The lid of a folded steel terminal box is screwed down at its four corners, and the 1.5 mm walls are too thin for threads. Something in each corner has to take the screw. Heights are from the top edge of the walls.

1. The walls meet at a right angle. The box is 61 mm high outside, and its floor joins the walls with an inside bend radius of 1.5 mm.
2. The screw is M4 and stands 4.5 mm from the inside of both walls. It pulls with up to 1.5 kN.
3. A soft gasket lies on the walls' edge under the lid. The lid must come to rest on metal 2 mm above the edge, so that the gasket isn't crushed.
4. The box is welded and painted afterwards. It holds 380 V terminals, and the steel lid is earthed only through its screws and the bare metal that it rests on.
5. With four corners a box, 6,000 are needed a year.

A square bar fits a square corner: at 9 mm across, it touches both walls with its thread 4.5 mm from each. S235 welds readily to the sheet. The post is sawn to length and only its top is turned; drilling and tapping follow once it is welded in, so heat can't distort the thread.

The square part is 58 mm long. It stops 3 mm above the box's underside, just where the floor's bend begins, so it lies flat against the walls.

On top stands a round boss, 6 mm across and 2 mm high, which is the lid's metal stop. It is small so that the gasket can pass round it. Its top and the thread are masked before painting, because paint there would cut the lid off from earth. Round the M4 thread it keeps about 15.7 mm² of steel, so 1.5 kN gives 95 MPa. The thread is 12 mm deep from the boss's top, which takes it well into the square bar.

CAD program (build123d, mm):

```python
"""Corner post."""

from math import radians, tan
from build123d import *

PITCH = {3: 0.5, 4: 0.7, 5: 0.8, 6: 1, 8: 1.25, 10: 1.5}
BOX_H = 61
BOX_T = 1.5
BOX_BEND_R = 1.5
POST, POST_BOSS_D, POST_THREAD_DEPTH = 9, 6, 12  # the lid is screwed down on the bosses
POST_L = BOX_H - BOX_T - BOX_BEND_R
LID_THREAD = 4
LID_GASKET_FITTED = 2


def half_section(*points, rounds=()):
    """The half section (r, z) of a round piece. rounds: (corner, radius)."""
    with BuildSketch(Plane.XZ) as section:
        Polygon(*points, align=None)
        for corner, radius in rounds:
            fillet(section.vertices().sort_by_distance((*corner, 0))[0], radius)
    return section.sketch


def blind_hole(d, depth, drill=None, drilled=None):
    """A hole down from z = 0; below it the drill goes on and ends in its point."""
    drill, drilled = drill or d, drilled or depth
    step = [(drill / 2, -depth), (drill / 2, -drilled)] if drilled > depth else []
    with BuildPart() as hole:
        revolve(half_section((0, 0), (d / 2, 0), (d / 2, -depth), *step, (0, -drilled - drill / 2 / tan(radians(59)))), Axis.Z)
    return hole.part


def tap_drill(d):
    return round(d - PITCH[d] + 0.01, 1)


def drilled_depth(d, depth):
    return depth + 3 * PITCH[d]


def tapped_hole(d, depth):
    return blind_hole(d, depth, tap_drill(d), drilled_depth(d, depth))


thread = tapped_hole(LID_THREAD, POST_THREAD_DEPTH)
with BuildPart() as post:
    with BuildSketch():
        Rectangle(POST, POST)
    extrude(amount=-POST_L)
    with BuildSketch():
        Circle(POST_BOSS_D / 2)
    extrude(amount=LID_GASKET_FITTED)
    with Locations((0, 0, LID_GASKET_FITTED)):
        add(thread, mode=Mode.SUBTRACT)

result = post.part
```
